A robot listens through a small round spot between its eyes. This part is that spot, and it holds the microphone.

- Datum: the outer surface of the head at the spot's centre.
- The head is an ABS shell 3 mm thick, curved at a radius of about 280, with a hole of 20.3 mm. The part is put in from inside and bonded.
- Microphone: a capsule 9.7 mm across and 7 long, wired from behind, which must hear forward.
- Children poke it: 50 N inward.
- It should look like a dark button.
- 200 a year.

Everything is round, and 200 a year do not pay for a mould, so the port is turned from black ABS rod. ABS also bonds well to the shell.

The button is 20 across and stands 1 mm proud, with a 1 mm chamfer. Behind the shell a flange of 28 gives the bond its area. Its face lies 3.5 below the datum: the shell's inside is at 3 in the middle and falls back by another 0.35 at the flange's edge, which leaves a thin glue gap there.

A poke pulls on the bond. The ring between 20.3 and 28 has 292 mm², so 50 N gives 0.17 MPa.

The capsule sits in a pocket 10 across and 7 deep, flush with the back. A hole 3 across and 4 long leads the sound to it and keeps fingers off.

The part in build123d (millimetres):

```python
"""Microphone port."""

from build123d import *

SPOT_D = 20


def revolved(*profile):
    """A piece turned about z from its half section (radius, z)."""
    with BuildPart() as turned:
        with BuildSketch(Plane.XZ):
            Polygon(*profile, align=None)
        revolve(axis=Axis.Z)
    return turned.part


SPOT_SEAT = -3.5
LIP = 4
MIC_D = 9.7
MIC_L = 7
SPOT_BACK = -10

r, bore, floor = SPOT_D / 2, MIC_D / 2 + 0.15, SPOT_BACK + MIC_L

result = revolved((1.5, 1), (r - 1, 1), (r, 0), (r, SPOT_SEAT), (r + LIP, SPOT_SEAT), (r + LIP, SPOT_BACK), (bore, SPOT_BACK), (bore, floor), (1.5, floor))
```
